- Carries a servo motor's rotor and drives the customer's coupling. Datum: mounting face, z positive into the motor.
- Output: 19 h6, tip at z −35, at least 26 mm usable, 6 × 6 × 25 mm key, M6 end thread.
- Oil seal lip on 20 mm diameter, z −3 to 2, at up to 6,000 rpm.
- Bearings: 20 mm bore at z 5 to 19, fixed, with a 1.2 mm retaining ring in front; 15 mm bore at z 79 to 88.
- Rotor core: bore 22.09 mm, z 28 to 70, with an inward tab 4 mm wide reaching to 9.7 mm radius. A 3 mm brass ring of 22 mm bore presses on at each end.
- A sensor hub clamps the rear bearing, with an M5 thread and a 7 mm pilot.
- Loads: 392 N radial at z −17.5, 147 N axial, 8.4 N m.
- 60,000 a year.

Everything from the core backwards slides on from the rear, so diameters fall that way from a 26 mm shoulder: 22.05, 19 and 15 mm. The shoulder's front face locates the fixed bearing, and its rear face the first brass ring.

C45 bar is turned from both ends, the seal track is hardened, and the lands are ground between centres so that they run true to each other. Reliefs at the shoulders let the wheel run out. The worst bending is in the 19.4 mm relief behind the front bearing: 10.5 N m gives 15 MPa, so plain carbon steel is ample.

The drive keyway runs out at the tip. The core's keyway has its floor at 9.5 mm radius, level with the 19 mm neck, so the cutter runs out there.

The rear end stops at z 87.8, 0.2 mm inside the bearing's face, so the hub clamps the bearing and not the shaft.

The model, in CadQuery:

```python
"""Shaft."""

from math import radians, tan
import cadquery as cq

FRONT_BEARING, FRONT_BEARING_Z = (20, 47, 14), 5  # 6204, fixed
REAR_BEARING, REAR_BEARING_Z = (15, 32, 9), 79  # 6002, floating
SHAFT_GROOVE_D = 19
SHAFT_GROOVE_W = 1.3
FRONT_SEAT_Z = FRONT_BEARING_Z + FRONT_BEARING[2]
WAVE_Z = REAR_BEARING_Z + REAR_BEARING[2]
SHAFT_D, SHAFT_OUT, COLLAR_Z = 19, 35, -5.5
KEY_W, KEY_L, KEYWAY_FLOOR, KEY_BACK = 6, 25, 6, 1
KEYWAY_W = KEY_W - 0.03  # P9
END_THREAD, END_THREAD_L, END_MOUTH = 6, 20, 7.5
SHOULDER_D, CORE_SEAT_D, CORE_SEAT_END, NECK_D = 26, 22.05, 74, 19
JOURNAL_OVER, RELIEF_W, RELIEF_H = 0.01, 1.2, 0.3  # k5 journals
TAB_W, TAB_FLOOR = 4, 9.5  # keyway for the rotor core
SHAFT_END = WAVE_Z - 0.2
HUB_THREAD, HUB_PILOT_D, HUB_PILOT_L = 5, 7, 2.5
STACK_Z = 28
BALANCE_BORE = 22
BALANCE_T = 3
END_TAP = (END_THREAD, 5, END_THREAD_L, 23)
HUB_TAP = (HUB_THREAD, 4.2, 11.5, 14)


def lean(height, angle):
    return height * tan(radians(angle))


def half_section(*points):
    """Half section of a round body: (radius, z)."""
    return cq.Workplane("XZ").polyline(points).close()


def blind_hole(thread, drill, thread_depth, depth):
    """A tapped or reamed hole with its drill point, running down from z = 0."""
    return half_section((0, 0), (thread / 2, 0), (thread / 2, -thread_depth), (drill / 2, -thread_depth),
                        (drill / 2, -depth), (0, -depth - lean(drill / 2, 20))).revolve(360, (0, 0), (0, 1))


def shaft_lands():
    """The ground lands: diameter, from, to."""
    return [(SHAFT_D, -SHAFT_OUT, COLLAR_Z),
            (FRONT_BEARING[0] + JOURNAL_OVER, COLLAR_Z, FRONT_SEAT_Z - RELIEF_W),
            (CORE_SEAT_D, STACK_Z - BALANCE_T + RELIEF_W, CORE_SEAT_END),
            (REAR_BEARING[0] + JOURNAL_OVER, REAR_BEARING_Z + RELIEF_W, SHAFT_END)]


def shaft_grooves():
    """The retaining ring's groove and the reliefs at the shoulders: diameter, from, to."""
    _, front, core, rear = shaft_lands()
    return [(SHAFT_GROOVE_D, FRONT_BEARING_Z - SHAFT_GROOVE_W, FRONT_BEARING_Z),
            (FRONT_BEARING[0] - 2 * RELIEF_H, front[2], FRONT_SEAT_Z),
            (BALANCE_BORE - 2 * RELIEF_H, core[1] - RELIEF_W, core[1]),
            (REAR_BEARING[0] - 2 * RELIEF_H, REAR_BEARING_Z, rear[1])]


def shaft_outline():
    """(radius, z) from the drive end to the rear end."""
    end, front, core, rear = [land[0] / 2 for land in shaft_lands()]
    shoulder, core_z = SHOULDER_D / 2, STACK_Z - BALANCE_T
    return [(SHAFT_D / 2 - 1, -SHAFT_OUT), (end, 1 - SHAFT_OUT), (end, COLLAR_Z), (front, COLLAR_Z + 1.2), (front, FRONT_SEAT_Z),
            (shoulder - 0.4, FRONT_SEAT_Z), (shoulder, FRONT_SEAT_Z + 0.4), (shoulder, core_z - 0.4), (shoulder - 0.4, core_z), (core, core_z),
            (core, CORE_SEAT_END - 1), (NECK_D / 2, CORE_SEAT_END + 1.5), (NECK_D / 2, REAR_BEARING_Z), (rear, REAR_BEARING_Z),
            (rear, SHAFT_END - 0.6), (rear - 0.6, SHAFT_END)]


shaft = half_section((0, -SHAFT_OUT), *shaft_outline(), (0, SHAFT_END)).revolve(360, (0, 0), (0, 1))
for d, start, end in shaft_grooves():
    shaft = shaft.cut(half_section((d / 2, start), (d / 2 + 2, start), (d / 2 + 2, end), (d / 2, end))
                      .revolve(360, (0, 0), (0, 1)))

# Keyways: the drive key's runs out at the tip, the core's at the neck
drive_keyway = (cq.Workplane("XZ", origin=(0, KEYWAY_FLOOR, -SHAFT_OUT))
                .slot2D(2 * (KEY_L + KEY_BACK), KEYWAY_W, 90).extrude(-KEY_W))
core_keyway = (cq.Workplane("XZ", origin=(0, TAB_FLOOR, REAR_BEARING_Z))
               .slot2D(2 * (REAR_BEARING_Z - STACK_Z) + TAB_W + 0.1, TAB_W + 0.1, 90).extrude(-TAB_W))
shaft = shaft.cut(drive_keyway).cut(core_keyway)

shaft = (shaft
         .cut(blind_hole(*END_TAP).rotate((0, 0, 0), (1, 0, 0), 180).translate((0, 0, -SHAFT_OUT)))
         .faces("<Z").workplane(origin=(0, 0, 0))
         .cskHole(END_TAP[1], END_MOUTH, 60, depth=3))
shaft = (shaft
         .cut(blind_hole(*HUB_TAP).translate((0, 0, SHAFT_END)))
         .faces(">Z").workplane(origin=(0, 0, 0))
         .cskHole(HUB_PILOT_D, HUB_PILOT_D + 0.8, 60, depth=HUB_PILOT_L + 0.5))

result = shaft
```
